This part hangs a squeegee beam under the lift arm of a floor scrubber and lets it swing 14° each way. The arm holds two 10 mm shoulder screws: the front one is the swing axis, the other stands 70 mm behind it. The carrier's top face runs 2.25 mm under the arm, and the beam's flat top lies 85.75 mm below that face. Behind the axis, two M8 hand knobs screw into the beam at 245 mm, 55 mm either side of the middle, with a 32 mm hose stub between them. Two support casters with M8 stems stand at 176 mm, 45 mm either side. Under the arm lie the two wheel motors, 80 mm thick, from 8 mm either side of the middle outward; their axis runs 49 mm behind the swing axis and 51.75 mm below the carrier's top face, and the carrier must clear them at full swing. If the beam catches, with up to 720 N rearward and as low as 142 mm below the carrier's top face, it must be able to slip out backward. Dirty water splashes everything here. Build 3,000 a year.

Arm and beam lie at different heights, so I bend one 6 mm steel plate twice into a step and powder-coat it. The upper part has a 10.3 mm hole for the swing screw and a curved slot of 70 mm radius round it. The slot's ends stop the swing at 14°, so no separate stop is needed.

The knobs sit in 9 mm slots that are open to the rear. They clamp the beam in normal work, and a beam that snags should slide out to the rear and take them along. A notch 52 mm wide leaves 10 mm each side of the hose stub. The caster stems pass through 8.5 mm holes.

The snag sets the thickness. A pull of 720 N, 139 mm below the middle of the upper part, makes 100 Nm. Beside the curved slot about 74 mm of plate is left, and at 6 mm it carries some 225 MPa, just under the yield of 235. The knobs should let go before that, but hand-tight they may not: at 2 Nm each clamps with some 1,250 N, and at a friction of 0.2 on two faces the pair holds 1,000 N. A low pull is worse. At its lowest, 142 mm down, it acts 59 mm below the middle of the lower part and tips the beam about the plate's rear edge, only 16 mm behind the knobs. That pinches the plate between beam and knobs with 3.7 times the pull, and the friction then holds 1.5 times the pull: the beam jams at any knob torque. So the carrier as drawn misses this need. The beam must get a rigid tongue, cast on ahead of the hose stub, that lies on top of the lower part 100 mm ahead of the knobs. With 116 mm from there to the rear edge, 720 N pinches the plate with only some 370 N, which adds 150 N of friction. The knobs must be torque-limiting ones of 0.5 Nm, which hold 250 N. Together that is 400 N, well under the 720. The release is to be tested with the pull at its lowest, 142 mm down.

The model, in FreeCAD:

```python
"""Squeegee carrier. z = 0 is the floor and y runs rearward: the swing axis stands at y = 180, and the top face lies at z = 151.75."""

import math
import FreeCAD as App
import Part
from FreeCAD import Vector

X = Vector(1, 0, 0)
Z = Vector(0, 0, 1)
SIDES = (1, -1)  # left, right
PLATE = 4
THICK = 6
CHASSIS_Z = 208
LINK_WEB = 18
LUG_DROP = 32
ARM_Z = CHASSIS_Z - PLATE - LUG_DROP
SWING_Y, GUIDE_Y, SWING = 180, 250, 14  # the swing ends just short of the wheels and side covers
CARRIER_Z = ARM_Z - LINK_WEB - 2.25  # top face
SWING_D = 10
BEAM_Z = (36, 66)
STUB_Y = 425
KNOB_X = 55
SUPPORT_X = 45
SUPPORT_Y = 356
SUPPORT_H = 49
SUPPORT_STEM = 25
LAY_OVER = 5


def at_x(x):
    """Placement with u = y and v = z."""
    return App.Placement(Vector(x, 0, 0), App.Rotation(Vector(1, 1, 1), 120))


SUPPORTS = [Vector(s * SUPPORT_X, SUPPORT_Y, LAY_OVER + SUPPORT_H) for s in SIDES]


def rounded(corners):
    """A polygon of (u, v, radius) corners."""
    spots = [Vector(c[0], c[1], 0) for c in corners]
    turns = []
    for k, (u, v, radius) in enumerate(corners):
        tip = spots[k]
        a = (tip - spots[k - 1]).normalize()
        b = (spots[(k + 1) % len(spots)] - tip).normalize()
        if radius:
            half = math.acos(max(-1, min(1, a.dot(b)))) / 2
            lead = radius * math.tan(half)
            middle = tip + (b - a).normalize() * (radius * (1 / math.cos(half) - 1))
            turns.append((tip - a * lead, middle, tip + b * lead))
        else:
            turns.append((tip,))
    edges = []
    for turn, after in zip(turns, turns[1:] + turns[:1]):
        if len(turn) > 1:
            edges.append(Part.Arc(*turn).toShape())
        edges.append(Part.LineSegment(turn[-1], after[0]).toShape())
    return Part.Face(Part.Wire(edges))


def both_sides(half):
    """The corners of an outline that is symmetric about u = 0."""
    return [*half, *((-c[0], *c[1:]) for c in reversed(half) if c[0])]


def strip(line, t):
    """The section of a bent sheet, from the corners of its middle line."""
    spots, radius = [Vector(u, v, 0) for u, v in line], math.ceil(1.25 * t)
    ways = [(b - a).normalize() for a, b in zip(spots, spots[1:])]
    sides = []
    for s in SIDES:
        side = []
        for p, a, b in zip(spots, ways[:1] + ways, ways + ways[-1:]):
            corner = p + Z.cross(a + b) * (s * t / 2 / (1 + a.dot(b)))
            turn = a.cross(b).z * s
            side.append((corner.x, corner.y, 0 if abs(turn) < 1e-9 else radius + t * (turn < 0)))
        sides += side[::s]
    return rounded(sides)


def arc_slot(centre, radius, start, end, width):
    """A slot with round ends along an arc, angles in degrees."""
    def polar(r, angle):
        return Vector(r * math.cos(math.radians(angle)), r * math.sin(math.radians(angle)), 0)

    w, mid = width / 2, (start + end) / 2
    inner, outer = radius - w, radius + w
    arcs = [
        (polar(outer, start), polar(outer, mid), polar(outer, end)),
        (polar(outer, end), polar(radius, end) + polar(w, end + 90), polar(inner, end)),
        (polar(inner, end), polar(inner, mid), polar(inner, start)),
        (polar(inner, start), polar(radius, start) + polar(w, start - 90), polar(outer, start)),
    ]
    return Part.Face(Part.Wire([Part.Arc(*(centre + p for p in arc)).toShape() for arc in arcs]))


high, low = CARRIER_Z - THICK / 2, BEAM_Z[1] + THICK / 2
section = strip([(SWING_Y - 18, high), (298, high), (298, low), (STUB_Y + 16, low)], THICK)
sheet = section.transformed(at_x(-72).toMatrix()).extrude(X * 144)
outline = rounded(both_sides([(18, SWING_Y - 18, 10), (72, 275, 10), (72, STUB_Y + 16, 6), (26, STUB_Y + 16, 6), (26, STUB_Y - 28, 20)]))
carrier = sheet.common(outline.extrude(Z * 200))

guide = arc_slot(Vector(0, SWING_Y, CARRIER_Z), GUIDE_Y - SWING_Y, 90.2 - SWING, 89.8 + SWING, SWING_D + 0.8)
carrier = carrier.cut(guide.extrude(Z * -THICK))
carrier = carrier.cut(Part.makeCylinder((SWING_D + 0.3) / 2, THICK, Vector(0, SWING_Y, CARRIER_Z), -Z))
for support in SUPPORTS:
    carrier = carrier.cut(Part.makeCylinder(8.5 / 2, SUPPORT_STEM, support))
for s in SIDES:  # open to the rear: a beam that snags slips out together with its knobs
    slot = Part.makeCylinder(9 / 2, THICK, Vector(s * KNOB_X, STUB_Y, BEAM_Z[1]))
    slot = slot.fuse(Part.makeBox(9, 30, THICK, Vector(s * KNOB_X - 9 / 2, STUB_Y, BEAM_Z[1])))
    carrier = carrier.cut(slot.removeSplitter())

result = carrier.removeSplitter()
Part.show(result)
```
